This block hinges one top corner of a clear, formed cover. Datum: the pivot axis; depths run inward from the side frame's face. A 6 mm shoulder screw spans depth 0 to 30. The cover's 2.1 mm brow lies above, inside radius 197.9 about a point 27.5 behind and 167.4 below the axis. M3 screws enter it squarely at depth 21, 27 and 65 forward; a third comes through the cheek, inner face at depth 3.5, 37 forward and 11 below. They need threaded M3x4 inserts. A fixed plate lies 9 below the axis and ends 17 forward of it. The block must stop on it when shut and again after 80° of opening, where your 12x8 magnet meets one flush in the plate, 13 behind the axis at depth 21.5, pulling 46 N. When open, stay 3 above the plate from 24 behind the axis. Indoor classroom use. Two a machine, 1,200 a year.

At 1,200 a year a mould is worth having, and the shape suits one: hinge, two stops, magnet seat and three screw points in one ABS piece.

I make it a cup that opens toward the cover's cheek, so everything draws one way, with 0.75° of draft. The floor is 3.2 mm. The roof under the brow is 4 mm, which takes the inserts. The two roof holes lie across the draw, so they are drilled afterwards, and the hub and cheek boss are drilled to size as well.

The hub is 12.8 mm across and 29.5 mm long with a 6.2 mm bore. It turns on the 30 mm shoulder with 0.5 mm of end play, and its length keeps the cover from rocking. The underside rests on the plate when shut, the back when open. The magnet is glued into a seat in the back, which is open toward the plate: 46 N at 13 mm gives 0.6 N m. Beyond it the back is relieved by 4 mm.

The model, in FreeCAD:

```python
"""Left pivot block, drawn in its place on the shut front cover.

The origin is the machine's: the pivot axis lies at y = -31, z = 412, the side frame's face at x = -150, and forward is -y.
"""

import math
import FreeCAD as App
import Part
from FreeCAD import Vector

FRAME_X = 150  # inner faces
TOP_Z = 403
CROWN_Y, CROWN_Z, CROWN_R, CROWN_TURN, BROW_R = 257, 80, 480, 36, 200
COVER_FOOT_Z = 74
COVER_GAP = 21
COVER_X = 149.5
COVER_DRAFT = 3
COVER_WALL = 2.1
PIVOT_Y, PIVOT_Z, PIVOT_D, COVER_OPEN = 31, 412, 6, 80
PIVOT_BLOCK_X, PIVOT_HUB, PIVOT_WALL, PIVOT_ROOF, MOULD_DRAFT = (120.2, 135), 13, 3.2, 4, 0.75
CHEEK_BOSS, PIVOT_BORES = 8.6, (PIVOT_D + 0.2, 4)
HOLD_X, HOLD_ARM, HOLD_D, HOLD_T = 128.5, 13, 12, 8  # the magnets that hold each cover open
COVER_STRAY = 0.2  # a formed wall comes out up to this much thicker
COVER_SCREW_X, COVER_SCREW_ANGLES = 129, (16, 28)  # degrees down the brow from its top
X = Vector(1, 0, 0)

CROWN_CENTRE = Vector(0, CROWN_R - CROWN_Y, CROWN_Z)
BROW_CENTRE = CROWN_CENTRE + App.Rotation(X, -CROWN_TURN).multVec(Vector(0, -1, 0)) * (CROWN_R - BROW_R)
COVER_FOOT = Vector(0, CROWN_CENTRE.y - math.sqrt(CROWN_R**2 - (CROWN_Z - COVER_FOOT_Z) ** 2), COVER_FOOT_Z)
COVER_HEAD = Vector(0, -COVER_GAP, BROW_CENTRE.z + math.sqrt(BROW_R**2 - (COVER_GAP + BROW_CENTRE.y) ** 2))
COVER_RIM = X.cross(COVER_HEAD - COVER_FOOT).normalize()  # normal to the plane of the shut front cover's rim


def brow(x, angle):
    """A place on the shut front cover, so many degrees down from the top, and the way out of the cover there."""
    out = App.Rotation(X, angle).multVec(Vector(0, 0, 1))
    return BROW_CENTRE + X * x + out * BROW_R, out


def cheek_screw():
    """A place on the shut front cover's right cheek."""
    y, z = -68, 401
    height = (Vector(0, y, z) - COVER_FOOT).dot(COVER_RIM)
    return Vector(COVER_X + COVER_STRAY - height * math.tan(math.radians(COVER_DRAFT)), y, z)


# brings a place on the open cover back to the shut one
OPENED = App.Placement(Vector(0, 0, 0), App.Rotation(X, COVER_OPEN), Vector(0, -PIVOT_Y, PIVOT_Z))
FLOOR, RIM = PIVOT_BLOCK_X
SLOPE = math.tan(math.radians(MOULD_DRAFT))


def at_rim(y, z):
    return Vector(RIM, y, z)


def back(along, deep=0):
    return OPENED.multVec(at_rim(along - PIVOT_Y, TOP_Z + deep))


def drafted(points, depth):
    """A solid from a counterclockwise polygon at the rim, narrowing toward the floor."""
    inner = []
    for i, p in enumerate(points):
        before = X.cross(p - points[i - 1]).normalize()
        after = X.cross(points[(i + 1) % len(points)] - p).normalize()
        inner.append(p + (before + after) * (depth * SLOPE / (1 + before.dot(after))) - X * depth)
    faces = [Part.Face(Part.makePolygon(ring + ring[:1])) for ring in (points, inner)]
    for i in range(len(points)):
        a, b, c, d = points[i - 1], points[i], inner[i], inner[i - 1]
        faces.append(Part.Face(Part.makePolygon([a, b, c, d, a])))
    return Part.Solid(Part.Shell(faces))


def pivot_holes():
    """The ends of the hub and of the boss for the cheek's screw."""
    return Vector(FRAME_X - 0.3, -PIVOT_Y, PIVOT_Z), cheek_screw() - X * (COVER_WALL + 0.4)


def pivot_wedge():
    """A pivot block's drafted outside: under the brow, on the top plate when shut, and with its back on it when open."""
    heel, toe, relief = HOLD_ARM - HOLD_D / 2 - PIVOT_WALL, HOLD_ARM + HOLD_D / 2 + PIVOT_WALL, 4  # the relief keeps the open block's back 4 above the plate
    depth = RIM - FLOOR
    wedge = drafted([
        back(heel), back(toe), back(toe + 1, relief), back(40, relief),
        at_rim(-104, 460), at_rim(-104, 406), at_rim(-92, 406), at_rim(-78, 395.5), at_rim(-58, 395.5),
        at_rim(-51, TOP_Z), at_rim(-42, TOP_Z), at_rim(-PIVOT_Y, PIVOT_Z - 5), back(heel, 5),
    ], depth)
    brow_r = BROW_R - COVER_WALL - 0.02
    hub_r = PIVOT_HUB / 2 + 0.3
    under_brow = Part.makeCone(brow_r - depth * SLOPE, brow_r, depth, Vector(FLOOR, BROW_CENTRE.y, BROW_CENTRE.z), X)
    hub = Part.makeCone(hub_r - depth * SLOPE, hub_r, depth, Vector(FLOOR, -PIVOT_Y, PIVOT_Z), X)
    return wedge.common(under_brow).fuse(hub).removeSplitter()


def pivot_pocket():
    """The drafted inside, with its corners rounded."""
    toe, relief, behind = HOLD_ARM + HOLD_D / 2 + PIVOT_WALL, 4, HOLD_T + 2.8
    depth = RIM - FLOOR - PIVOT_WALL
    points = [
        back(0, behind), back(toe, behind), back(toe + 1, relief + PIVOT_WALL), back(40, relief + PIVOT_WALL),
        at_rim(-101, 460), at_rim(-101, 409), at_rim(-90.8, 409), at_rim(-76.8, 398.5), at_rim(-59.3, 398.5),
        at_rim(-52.3, 406), at_rim(-42.6, 406), at_rim(-PIVOT_Y, 410.5),
    ]
    screw = cheek_screw()
    prism = Part.Face(Part.makePolygon(points + points[:1])).extrude(X * -depth)
    prism = prism.common(Part.makeCylinder(BROW_R - COVER_WALL - PIVOT_ROOF, depth, at_rim(BROW_CENTRE.y, BROW_CENTRE.z), X * -1))
    prism = prism.cut(Part.makeCylinder(PIVOT_HUB / 2, depth, at_rim(-PIVOT_Y, PIVOT_Z), X * -1))
    prism = prism.cut(Part.makeCylinder((CHEEK_BOSS + 0.2) / 2, depth, at_rim(screw.y, screw.z), X * -1))
    prism = prism.removeSplitter()
    prism = prism.makeFillet(0.6, [e for e in prism.Edges if e.BoundBox.XLength > depth / 2])

    mouth = [f for f in prism.Faces if f.CenterOfMass.x > RIM - 0.01][0]
    end = mouth.makeOffset2D(-depth * SLOPE, 2).translated(X * -depth)
    return Part.makeLoft([mouth.OuterWire, end.Wires[0]], True, True)


def pivot_moulding():
    """A cup that opens toward the cover's cheek, with a seat for the magnet in its back."""
    seat = drafted(
        [back(HOLD_ARM + k * (HOLD_D / 2 + 0.2), deep) for k, deep in ((-1, -2), (1, -2), (1, HOLD_T + 0.1), (-1, HOLD_T + 0.1))],
        RIM - (HOLD_X - HOLD_D / 2 - 0.1),
    )
    part = pivot_wedge().cut(pivot_pocket()).cut(seat)
    for place, d in zip(pivot_holes(), (PIVOT_HUB - 0.2, CHEEK_BOSS)):
        height = place.x - RIM
        part = part.fuse(Part.makeCone(d / 2, d / 2 - height * SLOPE, height, at_rim(place.y, place.z), X))
    return part.removeSplitter()


def make_right_pivot_block():
    part = pivot_moulding()
    for angle in COVER_SCREW_ANGLES:
        place, out = brow(COVER_SCREW_X, angle)
        part = part.cut(Part.makeCylinder(4 / 2, COVER_WALL + PIVOT_ROOF + 1, place, out * -1))
    for place, d in zip(pivot_holes(), PIVOT_BORES):
        part = part.cut(Part.makeCylinder(d / 2, 40, place, X * -1))
    return part


def make_left_pivot_block():
    return make_right_pivot_block().mirror(Vector(0, 0, 0), X)


result = make_left_pivot_block()
Part.show(result)
```
